- Where it sits: at the lower end of a drone motor's shaft, turning with it at up to 5,400 rpm.
- What it does: passes a screw's clamping force into the inner ring of the lower bearing, and so holds the rotor down against 50 N of thrust.
- Bearing: bore 8 mm; inner ring 10.6 mm outside at its face. The outer ring and shields stand still and must not be touched.
- Shaft: 8 mm, ends 0.8 mm inside the bearing's lower face, and must not be touched either.
- Screw: M4 button head, 7.6 mm across.
- It must centre itself, as it turns close to the standing parts.
- Room below the bearing's face: 4 mm for washer and screw head together.
- Damp outdoor air; 12,000 needed a year.

A plain washer could shift on its screw by the clearance in its hole, toward the standing parts. This one has a pilot, 7.9 mm across, that enters the bearing's 8 mm bore. It is 0.5 mm high, so it stops 0.3 mm short of the shaft's end and all the clamping force goes into the ring.

The flange is 10.4 mm across, 0.2 mm less than the inner ring, and presses on nearly all of its face. It reaches 1.4 mm beyond the screw's head; at 1.5 mm thick it is as thick as that overhang is long, so it stays flat. With the 2.2 mm head it takes 3.7 of the 4 mm allowed.

Bore, pilot and flange are turned in one chucking of stainless bar and then parted off, so they run true to each other. Tumbling takes off the burrs.

The model, in CadQuery:

```python
"""Shaft washer, drawn upside down: z = 0 is the bearing's lower face, and z points down, away from the bearing."""

import cadquery as cq

SHAFT_D = 8
END_WASHER = 1.5


def turned(profile):
    """Revolves (diameter, height) points about the z axis."""
    return cq.Workplane("XZ").polyline([(d / 2, z) for d, z in profile]).close().revolve(360, (0, 0), (0, 1))


WASHER_OUTSIDE = [(SHAFT_D - 0.5, -0.5), (SHAFT_D - 0.1, -0.3), (SHAFT_D - 0.1, 0), (10.4, 0), (10.4, END_WASHER)]

# its pilot centres it in the bearing; its flange presses on the inner ring
washer = turned([(4.2, WASHER_OUTSIDE[0][1]), *WASHER_OUTSIDE, (4.2, END_WASHER)])

result = washer
```
